- Function: back up the ram that tensions a rubber track, inside a welded track frame.
- Datum: the ram's axis, at its rear mounting face.
- Frame side plates: 70 mm to the left and right of the axis.
- Frame top plate: underside 67 mm above it.
- A track roller turns directly below, the top of its two treads 32.5 mm under the axis. They start 35 mm either side of it, and the ram's round base dips between them.
- A round cross tube lies behind, its nearest point 13 mm from the mounting face.
- The ram has a 76 mm round base and two M10 screws, 53 mm either side of the axis, put in from the front.
- Load: the ram pushes straight back with 21 kN before its spring yields, and 31 kN when a stone forces the track 30 mm.
- Mud and water; no upkeep.
- One per track, two tracks, 250 machines a year.

The ram only pushes, so its screws merely hold it in place and the plate takes the thrust. Room decides the rest. The cross tube leaves 13 mm behind the face, so I use 10 mm S355. The roller sets the lower edge at 27 mm below the axis, with 5.5 mm to spare. The lowest 11 mm of the ram's base hang free below that edge. The upper edge meets the top plate.

That gives a rectangle of 140 × 94 mm, welded to both side plates and the top. Counting only the two sides, as a strip with fixed ends, 31 kN spread over the ram's base bends it with about 490 N m at the welds. Over 94 × 10² / 6 = 1,567 mm³ that is roughly 310 MPa on average, below the 355 MPa yield. But the ram pushes 20 mm below the middle of the plate, so the lower ends of the side welds carry more than that, and the plate may yield a little there when a stone comes through. It still holds: the 54 mm strip centred on the ram's axis, taken alone, gives way only once it has yielded at both ends and in the middle. That takes 2 × 54 × 10² / 4 × 355 = 958 N m, against 31 kN × (140 / 4 − 76 / 8) = 790 N m. The top weld relieves it further.

Two M10 threads are tapped in the plate itself, because a nut behind it could not be reached. It is laser-cut from plate, without a bend.

The model, in build123d:

```python
"""Beam bulkhead."""

from math import acos, sin, tan
from build123d import *

SIDES = (-1, 1)
BEAM_IN = 70
BEAM_TOP = 280
RAM_Z = 202
RAM_BOLT = 53


def rounded_path(points, r, closed=False):
    """Straights through the points, joined by arcs."""
    points = [Vector(*p) for p in points]
    corners = range(len(points)) if closed else range(1, len(points) - 1)
    arcs = []
    for k in corners:
        at = points[k]
        a, b = (points[k - 1] - at).normalized(), (points[(k + 1) % len(points)] - at).normalized()
        half = acos(a.dot(b)) / 2
        arcs.append((at + a * (r / tan(half)), at + (a + b).normalized() * (r / sin(half) - r), at + b * (r / tan(half))))
    edges, last = [], arcs[-1][2] if closed else points[0]
    for arc in arcs:
        edges += [Edge.make_line(last, arc[0]), Edge.make_three_point_arc(*arc)]
        last = arc[2]
    return Wire(edges if closed else [*edges, Edge.make_line(last, points[-1])])


def outline(points, r=0, mode=Mode.ADD):
    """A polygon in the open sketch, its corners rounded to r."""
    if sum(a[0] * b[1] - a[1] * b[0] for a, b in zip(points, [*points[1:], points[0]])) < 0:
        points = points[::-1]
    add(Face(rounded_path(points, r, True) if r else Wire.make_polygon(points)), mode=mode)


def corners(u0, u1, v0, v1):
    return [(u0, v0), (u1, v0), (u1, v1), (u0, v1)]


def holes(d, places):
    with Locations(*places):
        Circle(d / 2, mode=Mode.SUBTRACT)


with BuildPart() as bulkhead:
    with BuildSketch(Plane.XZ):
        outline(corners(-BEAM_IN, BEAM_IN, -27, BEAM_TOP - 11 - RAM_Z))
        holes(10, [(s * RAM_BOLT, 0) for s in SIDES])
    extrude(amount=10)

result = bulkhead.part
```
